This is the piston rod of a long hydraulic cylinder that slides a boom in and out. The bore is 40 mm and the stroke 740 mm. Oil pushes at no more than 80 bar and pulls at up to 180 bar. Fully out, the cylinder's end pins are 1,698 mm apart, and nothing supports it in between. Rod seals come in the usual standard sizes, so the diameter is yours.

The piston is 32 mm long with a 17 mm bore and an O-ring inside. An M16 lock nut holds it, with 20 mm of room. At the other end a threaded neck, M20 × 1.5, takes 24 mm of rod and seats against a shoulder. The gland between them is 64 mm long overall. With the cylinder shut, leave 2 mm between gland and neck.

Grit and wet grass reach the rod daily. 40 a year.

Buckling sets the diameter. The push is 8 N/mm² × 1,257 mm² = 10 kN. If I treat all 1,698 mm as bare rod, 25 mm buckles at 13.8 kN, and 20 mm would go at 5.6 kN. So it is 25 mm, bought as hardened, chromed bar. The seals run on the chrome as delivered, and only the ends are turned.

Between the piston's shoulder and the neck's shoulder the length is 740 + 64 + 2 = 806 mm. The piston end steps down to a 17 mm seat, which is plain under the O-ring, and then to the M16 thread. On the pull stroke that thread carries 13.8 kN, about 88 MPa.

The neck end has 24 mm of M20 × 1.5, with a 3 mm undercut of 17.6 mm at its root so that the neck pulls up flat on the shoulder. The push then goes through that face and not through the thread. The whole rod is 882 mm long.

The model, in FreeCAD:

```python
"""Telescope rod."""

import math
import FreeCAD as App
import Part
from FreeCAD import Vector

CAP_FACE = 42
PISTON_L = 32
GLAND_L = 60
GLAND_LIP = 4
ROD_THREAD = 20
ROD_THREAD_L = 24

rod = 25
stroke = 740
neck = 58
nut = 16
nut_room = 20
seat = nut + 1
mouth = CAP_FACE + nut_room + PISTON_L + stroke + GLAND_L
closed = mouth + GLAND_LIP + 2 + neck
shoulder = closed - neck - CAP_FACE


def chamfered(profile):
    """The points (diameter, z) of a turned profile; a third number breaks that corner."""
    points = []
    for k, (d, z, *edge) in enumerate(profile):
        for other in (profile[k - 1], profile[(k + 1) % len(profile)]) if edge else ():
            share = edge[0] / math.hypot((other[0] - d) / 2, other[1] - z)
            points.append((d + (other[0] - d) * share, z + (other[1] - z) * share))
        if not edge:
            points.append((d, z))
    return points


def turned(profile):
    """Half the section of a round piece, to be revolved about z."""
    points = [Vector(d / 2, 0, z) for d, z in chamfered(profile)]
    return Part.Face(Part.makePolygon(points + points[:1]))


collar, end = nut_room + PISTON_L, shoulder + ROD_THREAD_L
profile = [(0, 0), (nut, 0, 1.5), (nut, nut_room + 7), (seat, nut_room + 9), (seat, collar), (rod, collar, 1), (rod, shoulder, 0.5),
           (ROD_THREAD - 2.4, shoulder), (ROD_THREAD - 2.4, shoulder + 3), (ROD_THREAD, shoulder + 3), (ROD_THREAD, end, 1.2), (0, end)]

result = turned(profile).revolve(Vector(0, 0, 0), Vector(0, 0, 1), 360)
Part.show(result)
```
